This piece is the moving half of a drone arm's hinge. Datum: x outward along the arm, y along the vertical hinge pin from mid-height, z toward the arm's leading side, in mm.

The 6 mm pin stands at x = 0, z = 8, between hull decks 40 apart. It runs in two bought plastic bushes, 8 mm outside and 6 long, including a flange 12 across and 1 thick that rubs on the deck.

Flat side members lie against the faces z = ±14. They bring M3 screws at x = 18, y = ±12, and 2.5 mm spring pins, reaching 4 deep, at x = 11.5, y = ±15.5. A cable bundle in a 16 mm grommet comes in along the arm's centreline and passes beside the pin.

At full thrust the arm puts 16 N m on the hinge. It folds by hand through 120°, unloaded. The yearly need is 120.

The bushes should stand as far apart as the decks allow. A height of 37.8 mm plus two 1 mm flanges leaves 0.2 mm of play in the 40 mm gap. The bushes' seated lengths are then about 33 mm apart, and 16 N m becomes some 490 N on each, or 16 MPa on its 6 x 5 mm bearing area.

I mill the yoke from 6061-T6. It is a fork: two 6 mm lugs and an 8 mm web, with a 7 mm radius inside so that a stout cutter can reach the full 28 mm depth. Both bush seats are reamed in one pass, which keeps them in line.

The open fork lets the cables pass beside the pin, and a 16 mm hole in the web takes their grommet. M3 threads in both side faces clamp the members, while spring-pin holes 4.5 mm deep take the shear. All bores for bushes and grommet have a small lead-in.

The model, in build123d:

```python
"""Hinge yoke. x along the arm, y along the hinge, z toward the leading side."""

from build123d import *

LEAD_IN = 0.4
PIN_D = 2.5
SIDES = (-1, 1)
HINGE_LEAD = 8  # the hinge stands ahead of the arm's centreline
INNER_HALF = 14
YOKE_BACK, YOKE_WEB, YOKE_FRONT, YOKE_H, YOKE_LUG, YOKE_WAY = -7, 14, 22, 37.8, 6, 16
YOKE_SCREWS = [(18, 12), (18, -12)]
YOKE_PINS, YOKE_PIN_DEPTH = [(11.5, 15.5), (11.5, -15.5)], 4.5
YOKE_THREAD, YOKE_DRILL = 8, 10
BUSH_D = 8
ON_FLOOR = (Align.CENTER, Align.CENTER, Align.MIN)


def aim(at, way):
    return Location(Plane(at, z_dir=way))


def outline(points, radius, mode=Mode.ADD):
    """A polygon with rounded corners."""
    face = Face(Wire.make_polygon([Vector(p) for p in points]))
    face = face.fillet_2d(radius, face.vertices())
    add(face if face.normal_at().Z > 0 else -face, mode=mode)


def windows(points, w, h, radius=2):
    with Locations(*points):
        RectangleRounded(w, h, radius, mode=Mode.SUBTRACT)


def bore(at, way, d, depth):
    with Locations(aim(at, way)):
        Cylinder(d / 2, depth, align=ON_FLOOR, mode=Mode.SUBTRACT)


def tapped(at, way, d, pitch, thread, drilled):
    bore(at, way, d, thread)
    bore(at, way, d - pitch, drilled)


def lead_in(at, way, d):
    """The chamfer at a bore's mouth."""
    with Locations(aim(at, way)):
        Cone(d / 2 + LEAD_IN, d / 2 - LEAD_IN, 2 * LEAD_IN, align=ON_FLOOR, mode=Mode.SUBTRACT)


high, gap = YOKE_H / 2, YOKE_H / 2 - YOKE_LUG
with BuildPart() as yoke:
    with BuildSketch():
        outline([(YOKE_BACK, -high), (YOKE_FRONT, -high), (YOKE_FRONT, high), (YOKE_BACK, high)], 1)
        windows([(YOKE_WEB - 20, 0)], 40, 2 * gap, 7)
    extrude(amount=INNER_HALF, both=True)
    bore((0, -high, HINGE_LEAD), (0, 1, 0), BUSH_D, YOKE_H)
    bore((YOKE_FRONT, 0, 0), (-1, 0, 0), YOKE_WAY, 12)
    lead_in((YOKE_FRONT, 0, 0), (-1, 0, 0), YOKE_WAY)
    for s in SIDES:
        lead_in((0, s * high, HINGE_LEAD), (0, -s, 0), BUSH_D)
        for x, y in YOKE_SCREWS:
            tapped((x, y, s * INNER_HALF), (0, 0, -s), 3, 0.5, YOKE_THREAD, YOKE_DRILL)
        for x, y in YOKE_PINS:
            bore((x, y, s * INNER_HALF), (0, 0, -s), PIN_D, YOKE_PIN_DEPTH)

result = yoke.part
```
